Please design the top half of a toy quadcopter's body; 100,000 a year. It carries the whole drive. Four arms lie at 45° to the nose. Heights are from the floor, distances along an arm from the centre.

- Lower shell: meets at 27; 1.4 x 5 screws rise at 33 and 52 along, heads seated at 25.2.
- Motor: 7.0 can, upright at 62.3 along, front face at 28.4, pinion 3.75 across above it.
- Rotor shaft: at 68.6 along, in two bushes 2.5 across and 2 long, flange faces at 29.6 and 21.6.
- Gear: 10 across, from 30 up. Blades pass above 41.
- Guard pin: 3 mm, at 77.3 along.
- Board: top face at 29.8, screws at 14.2 along.
- Button: 12 across, central, its flange stopped at 37.2.
- Charging socket: 11.6 wide, 6.8 high, on the board, 16 to 21.4 aft; base flange 14.4 wide, 3.6 long and 1 thick, centred 16.2 aft.
- Lamps: 3 mm, at 42 along; two 0.6 wire pairs per arm.
- Aerial: 1.1 wire, at 27.9, through the nose into the front right arm.

Loads: a 30 N hand on top, and a 10 N sideways knock on a rotor at 46.

One piece has to hold motor and rotor shaft 6.3 mm apart, so socket, bearing tube and gear well are all moulded into it. I use ABS, injection moulded, with a wall of about 1.05 mm. Wells, vents and the tail notch open upward; sockets, bosses and ribs open downward. The tool needs no slides. At the vents' floor the room inside the arm reaches only 6.6, 6.2, 5.7 and 5.3 mm from the centreline, so their inner ends lie at 5.6, 5.2, 4.7 and 4.3 mm, which opens each by 0.9 to 1 mm. With ends at 6.3, 6.1, 5.9 and 5.7 mm, the innermost on each flank would break through by only 0.3 mm, the next barely, and the outer two would end blind, 0.2 and 0.4 mm short.

The gear well's floor is 1.2 mm thick. Its rim stands to 35.3 round the pinion and drops to 32.3 outboard. Below it, a 10 mm socket grips the can by four crush ribs, 6.9 mm across at the deep end and opening by 0.5° a side.

The bearing tube is 8 mm long, which puts the middles of the two bush seats 6 mm apart. The 10 N knock then loads the upper seat with 10 x 23.4/6 = 39 N, or 7.8 MPa over 2.5 x 2 mm. The seats are 2.485 mm, a light press that ABS can hold.

Screw bosses are 3.2 mm across with 1.1 mm pilots. Ribs with flared slits grip wires and lamps while the body is still open.

The part in build123d (millimetres):

```python
"""Upper shell."""

import functools
import math
from build123d import *

SPACING = 97  # between neighbouring rotors
ROTOR_AT = SPACING / math.sqrt(2)
ARM_ANGLES = (-45, -135, 135, 45)  # front left, front right, rear right, rear left
SEAM = 27  # where the shells meet
WALL, HUMP_WALL = 1, 1.05  # the upper skin is thinnest at the waist, where it keeps 0.9
FLOOR = 1.2  # of gear wells
DRAFT = 1
FINE_DRAFT = 0.6  # ribs, bosses and bores
SEAM_DRAFT = 3
RIB = 0.9  # at its tip
SKIN = [
    (0, 16, 16, 39.5, 18, 0.35, 0.5),
    (8, 19.7, 12.6, 38.4, 18, 0.4, 0.5),
    (17, 25, 10, 36.3, 18, 0.5, 0.55),
    (28, 32.5, 8, 34.5, 19, 0.6, 0.6),
    (40, 42, 6.1, 33, 20.5, 0.63, 0.63),
    (50, 50.5, 5.1, 32, 21.5, 0.66, 0.66),
    (56.5, 56.5, 5.5, 31.8, 22, 0.68, 0.68),
    (62, 62, 7.2, 31.8, 22, 0.7, 0.7),
    (67.5, 68.5, 8.3, 31.9, 22, 0.72, 0.72),
    (72.5, 75, 7.3, 32, 22.3, 0.72, 0.72),
    (76, 79.9, 4.3, 32, 22.6, 0.72, 0.72),
    (77.3, 81.7, 0, 32, 22.7, 0.72, 0.72),
]
MODULE = 0.3
PINION_TEETH, GEAR_TEETH = 10, 32
MOTOR_AT = ROTOR_AT - MODULE * (PINION_TEETH + GEAR_TEETH) / 2
MOTOR_D = 7
MOTOR_Z = 28.4  # its front face, against the deck
MOTOR_PRESS = 0.04
MOTOR_CRUSH = 0.1
BUSH_BORE = 1.5
BUSH_D = 2.5
BUSH_L = 2
PRESS = 0.015  # light, so that the ABS bears it for good; gear and shaft head trap the bushes by their flanges
DECK_Z = MOTOR_Z + FLOOR  # floor of the gear well
WELL_END, WELL_NOSE_R, WELL_NOSE_AT = 74.1, 4.5, 63.6
HORN_AT, HORN_ACROSS, HORN_R = 69.2, 4.1, 2.4  # the rounded corners at which the well is widest
COLLAR_TOP, COLLAR_END, COLLAR_LOW = 35.3, 71.2, 32.3
PINION_HOLE = 4.4
SOCKET_L, TUBE_L = 10, 8  # motor socket and bearing tube
SOCKET_D, CRUSH_RIB, CRUSH_DRAFT = 9.2, 1, 0.5
TUBE_Z = DECK_Z - TUBE_L
GUARD_AT, GUARD_D = 77.3, 3.2
GUARD_MOUTH_Z, GUARD_NOTCH_W, GUARD_NOTCH_Z = 31.2, 2.4, 30.8  # the hole flares at its mouth, and a notch joins it to the well
VENT_AT, VENT_PITCH, VENT_W, VENT_Z = 29.7, 2, 1, 30.2
VENT_ACROSS = (5.6, 5.2, 4.7, 4.3)  # inner ends, 0.9 to 1 inside the room's edge at the vents' floor
PILOT_D = 1.1
BOSS_D = 3.2
BOSS_IN = 0.8
SCREWS_AT, PILOTS_L, BOARD_PILOT_L = (33, 52), (6.6, 4.8), 5.8  # the pilots core their bosses up to the skin
BOSS_Z = SEAM - BOSS_IN
LAMP_AT = 42
LAMP_D = 3
LAMP_FLANGE = 1
CRADLE_W, CRADLE_PLAY = 5, 0.1
CRADLE_REAR, CRADLE_FRONT = LAMP_AT - WALL / 2 - CRADLE_PLAY, LAMP_AT + LAMP_FLANGE + WALL / 2 + CRADLE_PLAY
FORK_Z, FORK_GRIP = 25.9, 0.08  # the upper shell's fork holds the lamp while the shells close
BOARD_T = 0.8
BOARD_Z = 29
BOARD_TOP = BOARD_Z + BOARD_T
BOARD_SCREWS_AT = 14.2  # one on the line of each arm
SLIT_W = 1.1
SLIT_ACROSS = 3.1
COMB_AT = 27.5
LAST_SLIT = (BOSS_D + SLIT_W) / 2 + 0.05  # between the outer boss and a rib
CHANNEL_AT = 56.8  # two ribs lead the motor's pair down the inboard side of its socket
AERIAL_D = 1.1
AERIAL_FORK = (-2, -20)
AERIAL_ACROSS = 6.2
AERIAL_Z = 27.9
BUTTON_D = 12
BUTTON_TOP = 40.2
BUTTON_PLAY = 0.3
BUTTON_FLANGE_D = 13.6
BEZEL_D, BEZEL_TOP, BEZEL_UNDER, BEZEL_SKIRT = 15, 38.6, 37.2, 50  # the surround, at its top
PORT_W = 11.6
PORT_FRONT = 16
PORT_MOUTH = 21.4
PORT_BASE_W, PORT_BASE_L, PORT_BASE_Y, PORT_BASE_H = 14.4, 3.6, 16.2, 1  # its base flange lies in two notched ribs of the upper shell
PORT_PLAY = 0.1
HANG = (Align.CENTER, Align.CENTER, Align.MAX)
BLOCK = 170  # a square that holds a whole shell


def lean(height, angle=DRAFT):
    return abs(height) * math.tan(math.radians(angle))


def turned(*profile):
    """A solid of revolution about z from (radius, height) corners."""
    with BuildPart() as solid:
        with BuildSketch(Plane.XZ):
            Polygon(*profile, align=None)
        revolve(axis=Axis.Z)
    return solid.part


def peg(d, tip, root, draft=FINE_DRAFT):
    """A drafted round of diameter d at height tip, thicker toward height root."""
    return turned((0, tip), (d / 2, tip), (d / 2 + lean(root - tip, draft), root), (0, root))


def bore(d, mouth, end, lead_in=0.2):
    """A parallel hole from height mouth to height end, with a lead-in."""
    inward = math.copysign(lead_in, end - mouth)
    return turned((0, mouth), (d / 2 + lead_in, mouth), (d / 2, mouth + inward), (d / 2, end), (0, end))


def pilot(mouth, length):
    """The drafted hole in which a screw forms its thread, with a lead-in."""
    return turned((0, mouth), (PILOT_D / 2 + 0.2, mouth), (PILOT_D / 2, mouth + 0.2), (PILOT_D / 2 - lean(length, FINE_DRAFT), mouth + length), (0, mouth + length))


def tapered(sketch, root, tip, draft=FINE_DRAFT):
    """The sketch at height root, drawn with draft to height tip."""
    face = sketch.face() if sketch.face().normal_at().Z * (tip - root) > 0 else -sketch.face()
    return Solid.extrude_taper(Pos(0, 0, root) * face, (0, 0, tip - root), draft)


def rib(x, y, length, width, root, tip, draft=FINE_DRAFT):
    """A drafted block that measures length by width at its tip."""
    more = 2 * lean(root - tip, draft)
    with BuildSketch() as outline:
        with Locations((x, y)):
            Rectangle(length + more, width + more)
    return tapered(outline.sketch, root, tip, draft)


def rounded(x, y, length, width, radius):
    with BuildSketch() as outline:
        with Locations((x, y)):
            RectangleRounded(length, width, radius)
    return outline.sketch


def on_arm(angle, along, across, z=0):
    """A point of the arm at that angle, in the product's frame."""
    return tuple(Vector(along, across, z).rotate(Axis.Z, angle))


def arms():
    return Locations(*[Rot(0, 0, angle) for angle in ARM_ANGLES])


@functools.cache
def skin(side, wall=0):
    """The X-shaped body above (side 1) or below (side -1) the seam; with wall, the room inside it."""
    second, last = SKIN[1], SKIN[-2]
    rows = [(second[0], second[2], second[1], *second[3:]), *SKIN, (last[0], last[1], -last[2], *last[3:])]
    fine = []
    for four in zip(rows, rows[1:], rows[2:], rows[3:]):
        fine += [four[1], [(9 * (b + c) - a - d) / 16 for a, b, c, d in zip(*four)]]
    fine.append(SKIN[-1])
    up, crown = Vector(0, 0, side), 3 if side > 0 else 4
    sections = []
    for k, row in enumerate(fine):
        before, after = fine[max(k - 1, 0)], fine[min(k + 1, len(fine) - 1)]
        at_end = k in (0, len(fine) - 1)
        out = (Vector(row[1], row[2]) if at_end else Vector(before[2] - after[2], after[1] - before[1])).normalized()
        fall = (after[crown] - before[crown]) / (after[0] - before[0])
        ridge, rim, full = Vector(row[0], 0, row[crown]), Vector(row[1], row[2], SEAM), row[crown + 2]
        span, height = Vector(row[1] - row[0], row[2]), abs(row[crown] - SEAM)
        slope = math.atan2(height, span.dot(out))
        shoulder = span * full - out * wall * math.tan(slope / 2)
        rise = height * full - wall * math.tan(math.pi / 4 - slope / 2)
        ridge, rim = ridge - up * wall, rim - out * wall
        sections.append(Wire([Edge.make_bezier(ridge, ridge + shoulder + Vector(0, 0, fall * shoulder.X), rim + up * rise - out * lean(rise, SEAM_DRAFT), rim)]))
    flank = Shell.make_loft(sections).face()
    faces = [face.rotate(Axis.Z, angle) for face in (flank, flank.mirror(Plane.XZ)) for angle in ARM_ANGLES]
    rim = [min(face.edges(), key=lambda edge: abs((edge @ 0.5).Z - SEAM)) for face in faces]
    return Solid(Shell([*faces, Face(Wire(rim))])).fix()


def well_outline(more=0):
    """The well round gear and pinion: a round nose, flanks that flare to two horns, and a flat arc outboard."""
    nose, horn = Vector(WELL_NOSE_AT, 0), Vector(HORN_AT, HORN_ACROSS)
    flank = (horn - nose).normalized().rotate(Axis.Z, math.degrees(math.acos((WELL_NOSE_R - HORN_R) / (horn - nose).length)))
    rise = WELL_END - HORN_R - HORN_AT
    outward = (horn - Vector(WELL_END - HORN_R - (rise ** 2 + HORN_ACROSS ** 2) / (2 * rise), 0)).normalized()
    left = [nose + flank * (WELL_NOSE_R + more), *[horn + way * (HORN_R + more) for way in (flank, (flank + outward).normalized(), outward)]]
    right = [Vector(corner.X, -corner.Y) for corner in left]
    with BuildSketch() as well:
        with BuildLine():
            ThreePointArc(right[3], (WELL_END + more, 0), left[3])
            ThreePointArc(*left[:0:-1])
            Line(left[1], left[0])
            ThreePointArc(left[0], (WELL_NOSE_AT - WELL_NOSE_R - more, 0), right[0])
            Line(right[0], right[1])
            ThreePointArc(*right[1:])
        make_face()
    return well.sketch


def slit(width, top, mouth):
    """A drafted slit along x with a flared mouth, into which wires or a lamp are pushed from below."""
    wide = width / 2 + lean(top - mouth, FINE_DRAFT)
    half = [(width / 2, top), (wide, mouth + 0.4), (wide + 0.2, mouth)]
    with BuildPart() as gap:
        with BuildSketch(Plane.YZ):
            Polygon(*half, *[(-y, z) for y, z in reversed(half)], align=None)
        extrude(amount=RIB, both=True)
    return gap.part


def combs():
    """Ribs across an upper arm that grip the wires and hold the lamp by its flange."""
    with BuildPart() as ribs:
        for x in (COMB_AT, CRADLE_REAR, CRADLE_FRONT):
            add(rib(x, 0, RIB, 20, COLLAR_TOP, SEAM))
            with Locations((x, SLIT_ACROSS), (x, -SLIT_ACROSS)):
                add(slit(SLIT_W, BOARD_Z, SEAM), mode=Mode.SUBTRACT)
        add(rib(CRADLE_FRONT, 0, RIB, CRADLE_W - 0.2, COLLAR_TOP, FORK_Z))
        with Locations((CRADLE_FRONT, 0)):
            add(slit(LAMP_D - FORK_GRIP, SEAM, FORK_Z), mode=Mode.SUBTRACT)
        for x, across in ((CRADLE_REAR, LAMP_D + 2 * CRADLE_PLAY), (CRADLE_FRONT, LAMP_D - FORK_GRIP)):
            with Locations((x, 0, SEAM)):
                Cylinder(across / 2, 2 * RIB, rotation=(0, 90, 0), mode=Mode.SUBTRACT)
        for side in (1, -1):
            add(rib(SCREWS_AT[1], side * (LAST_SLIT + SLIT_W / 2 + 2), RIB, 4, COLLAR_TOP, SEAM + 0.3))
            add(rib(CHANNEL_AT + 0.75, side * (SLIT_W + RIB + 0.2) / 2, 1.5, RIB, COLLAR_TOP, MOTOR_Z - SOCKET_L + 0.5))
    return ribs.part


def port_cheeks():
    """Two ribs beside the charging socket; their notches take its lift, push and pull by the base flange."""
    with BuildPart() as cheeks:
        for side in (1, -1):
            add(rib(side * (PORT_W + RIB + 0.3) / 2, PORT_BASE_Y + 1.5, RIB + 0.3, PORT_BASE_L + 5.2, BEZEL_TOP, BOARD_TOP))
        add(rib(0, PORT_BASE_Y, PORT_BASE_W + 2, PORT_BASE_L + 2 * PORT_PLAY, BOARD_Z, BOARD_TOP + PORT_BASE_H + PORT_PLAY / 2), mode=Mode.SUBTRACT)
    return cheeks.part


def aerial_fork():
    """It holds the wire aerial inside the nose."""
    with BuildPart() as fork:
        add(rib(0, -0.45, RIB, 4, BEZEL_TOP, SEAM))
        add(slit(SLIT_W, AERIAL_Z + AERIAL_D / 2, SEAM), mode=Mode.SUBTRACT)
    return fork.part


def board_screws():
    return [on_arm(arm, BOARD_SCREWS_AT, 0)[:2] for arm in ARM_ANGLES]


def tip_boss(side):
    """The filled end of the pod, round the guard's hole."""
    return tapered(rounded(GUARD_AT + 3, 0, 11.2, 5.4, 2.6), SEAM + side * 6, SEAM)


def motor_seat():
    """A drafted bore whose four crush ribs grip the can."""
    mouth = MOTOR_Z - SOCKET_L
    with BuildPart() as hole:
        add(peg(MOTOR_D - MOTOR_PRESS, MOTOR_Z, mouth, 0.85))
        with PolarLocations(MOTOR_D / 2, 4, 45):
            add(rib(0, 0, 0.9, CRUSH_RIB, MOTOR_Z, mouth), mode=Mode.SUBTRACT)
        add(peg(MOTOR_D - MOTOR_CRUSH, MOTOR_Z, mouth, CRUSH_DRAFT))
        add(peg(MOTOR_D, mouth + 0.3, mouth, 45))
    return hole.part


@functools.cache
def upper_openings():
    """Gear wells, holes, vents and the socket's notch, all open from above."""
    with BuildPart() as arm:
        add(tapered(well_outline(0.1), COLLAR_TOP + 1, DECK_Z, DRAFT))
        with Locations((MOTOR_AT, 0)):
            add(bore(PINION_HOLE, DECK_Z, MOTOR_Z))
        with Locations((ROTOR_AT, 0)):
            add(bore(BUSH_D - PRESS, DECK_Z, DECK_Z - BUSH_L - 0.2, 0.15))
        with Locations((GUARD_AT, 0)):
            add(peg(GUARD_D, SEAM, COLLAR_TOP))
            add(peg(GUARD_D, GUARD_MOUTH_Z, COLLAR_LOW + 0.2, 30))
        add(rib((WELL_END + GUARD_AT - 1) / 2, 0, GUARD_AT - WELL_END + 1, GUARD_NOTCH_W, COLLAR_TOP, GUARD_NOTCH_Z))
        for k, across in enumerate(VENT_ACROSS):
            for side in (1, -1):
                add(tapered(rounded(VENT_AT + k * VENT_PITCH, side * (across + 2), VENT_W + 0.1, 4, 0.5), VENT_Z + 4, VENT_Z))
    with BuildPart() as openings:
        with arms():
            add(arm.part)
        add(peg(BEZEL_D, BEZEL_TOP, BUTTON_TOP, DRAFT))
        add(rib(0, PORT_FRONT + 5.9, PORT_W + 0.3, 12, BEZEL_TOP, BOARD_Z))
        add(rib(0, (PORT_FRONT + PORT_MOUTH) / 2, PORT_W + 0.2, PORT_MOUTH - PORT_FRONT + 0.15, BOARD_Z, SEAM + 1))
    return openings.part


@functools.cache
def upper_outside():
    with BuildPart() as collar:
        add(tapered(well_outline(WALL + 0.15), SEAM + 1, COLLAR_TOP, DRAFT))
        with BuildSketch(Plane.XZ):  # the rim drops to the pod outboard of the rotor
            Polygon((COLLAR_END, COLLAR_TOP + 0.5), (COLLAR_END + 0.8, COLLAR_LOW), (GUARD_AT, COLLAR_LOW), (GUARD_AT, COLLAR_TOP + 0.5), align=None)
        extrude(amount=10, both=True, mode=Mode.SUBTRACT)
    with BuildPart() as bezel:
        add(peg(BEZEL_D, BEZEL_TOP, BEZEL_TOP - 3, BEZEL_SKIRT))
        fillet(bezel.edges().sort_by(Axis.Z)[-1], 2)
    with BuildPart() as outside:
        add(skin(1))
        add(bezel.part)
        with arms():
            add(collar.part)
        add(upper_openings(), mode=Mode.SUBTRACT)
    return outside.part


@functools.cache
def upper_room():
    """All that is hollow under the upper shell: it leaves decks, sockets, bosses and ribs standing."""
    socket_z = MOTOR_Z - SOCKET_L
    with BuildPart() as arm:
        add(rib(WELL_NOSE_AT + 6.2, 0, 24, 20, COLLAR_TOP, MOTOR_Z))  # deck
        with Locations((MOTOR_AT, 0)):
            add(peg(SOCKET_D, socket_z, MOTOR_Z, DRAFT))
        with Locations((ROTOR_AT, 0)):
            add(peg(BUSH_D + 2 * RIB + 0.1, TUBE_Z, MOTOR_Z, DRAFT))
        add(rib(ROTOR_AT - 2, 0, 2, 3.2, MOTOR_Z, TUBE_Z))  # web between socket and tube
        add(tip_boss(1))
        add(combs())
        with Locations((MOTOR_AT, 0)):
            add(motor_seat(), mode=Mode.SUBTRACT)
        with Locations((ROTOR_AT, 0)):
            add(bore(BUSH_D - PRESS, TUBE_Z, TUBE_Z + BUSH_L + 0.2, 0.15), mode=Mode.SUBTRACT)
            add(peg(BUSH_BORE + 0.4, DECK_Z - BUSH_L - 0.2, TUBE_Z, DRAFT), mode=Mode.SUBTRACT)
        for x, length in zip(SCREWS_AT, PILOTS_L):
            with Locations((x, 0)):
                add(peg(BOSS_D, BOSS_Z, COLLAR_TOP))
                add(pilot(BOSS_Z, length), mode=Mode.SUBTRACT)
    with BuildPart() as room:
        add(skin(1, HUMP_WALL))
        add(peg(BUTTON_FLANGE_D + 0.4, BEZEL_UNDER, BEZEL_UNDER - 4, DRAFT))
        add(peg(BUTTON_D + BUTTON_PLAY, BEZEL_TOP, BEZEL_UNDER, DRAFT))
        with Locations((0, 0, SEAM)):
            Box(BLOCK, BLOCK, 30, align=HANG)
        with arms():
            add(arm.part, mode=Mode.SUBTRACT)
        with Locations(*board_screws()):
            add(peg(BOSS_D, BOARD_TOP, BEZEL_TOP), mode=Mode.SUBTRACT)
            add(pilot(BOARD_TOP, BOARD_PILOT_L))
        add(port_cheeks(), mode=Mode.SUBTRACT)
        with Locations(AERIAL_FORK):
            add(aerial_fork(), mode=Mode.SUBTRACT)
        with Locations(Rot(0, 0, ARM_ANGLES[1]) * Pos(COMB_AT, AERIAL_ACROSS)):
            add(slit(SLIT_W, AERIAL_Z + AERIAL_D / 2, SEAM))
    return room.part


with BuildPart() as shell:
    add(upper_outside())
    with Locations((0, 0, SEAM)):
        Box(BLOCK - 2, BLOCK - 2, SOCKET_L, align=HANG)  # stock for the sockets and bosses that pass the seam
    add(upper_room(), mode=Mode.SUBTRACT)

result = shell.part
```
